Four castors carry a vending machine, and each needs a seat under the frame's 38.1 mm square tubes. Sizes count from the castor's axis.
- Castor plate: 73 x 73 x 6 mm, with clearance holes for M6 on a 58 mm square; the screws are 12 mm long and enter from below.
- Front: the tube runs sideways, 4 to 42 mm behind the axis.
- Rear: the tube runs front to back, 20.7 to 58.8 mm outward of the axis.
- Load: 1,800 N upward, on the axis while the machine stands on the castor's foot. When it rolls, the swivelling wheel takes the load up to 49 mm off the axis, to any side.
- One kind for all four places; 1,200 a year.

Neither tube lies over the castor's axis, so the pad works as a short bracket. The rear is worse: on the foot, 1,800 N at 20.7 mm is 37 N m. Across the 84 mm side, 6.35 mm plate sees 66 MPa, which S235 carries easily. With the machine rolling and the wheel swung inward, the lever grows to 69.7 mm: 125 N m and 222 MPa. That is just under the 235 MPa at which S235 yields, so the pad holds, but with little to spare beyond what the castor's own plate, screwed on beneath, takes off it.

At 110 x 84 mm the pad reaches under both tubes, far enough to be welded along them. The four holes are tapped M6, because some lie beneath the tube, where no nut could go. A 12 mm screw through the 6 mm castor plate enters by 6 mm and stops 0.35 mm short of the tube. The plate is laser-cut with 6 mm corners, and the threads are cut in a drill jig.

The model, in FreeCAD:

```python
"""Castor pad."""

import FreeCAD as App
import Part
from FreeCAD import Vector

T64 = 6.35
CASTOR_PITCH = 58


def grid(dx, dy, x=0, y=0):
    """The four corners of a hole pattern."""
    return [(x + i * dx / 2, y + j * dy / 2) for j in (-1, 1) for i in (-1, 1)]


def holes(shape, d, points, depth):
    """Holes upwards from each point on z = 0."""
    return shape.cut([Part.makeCylinder(d / 2, depth, Vector(x, y, 0)) for x, y in points])


def pad(w, h, r, thickness):
    """A centred plate with rounded corners."""
    box = Part.makeBox(w, h, thickness, Vector(-w / 2, -h / 2, 0))
    corners = [e for e in box.Edges if abs(e.BoundBox.ZLength - thickness) < 0.01]
    return box.makeFillet(r, corners)


plate = pad(110, 84, 6, T64)
plate = holes(plate, 6, grid(CASTOR_PITCH, CASTOR_PITCH), T64)

result = plate
Part.show(result)
```
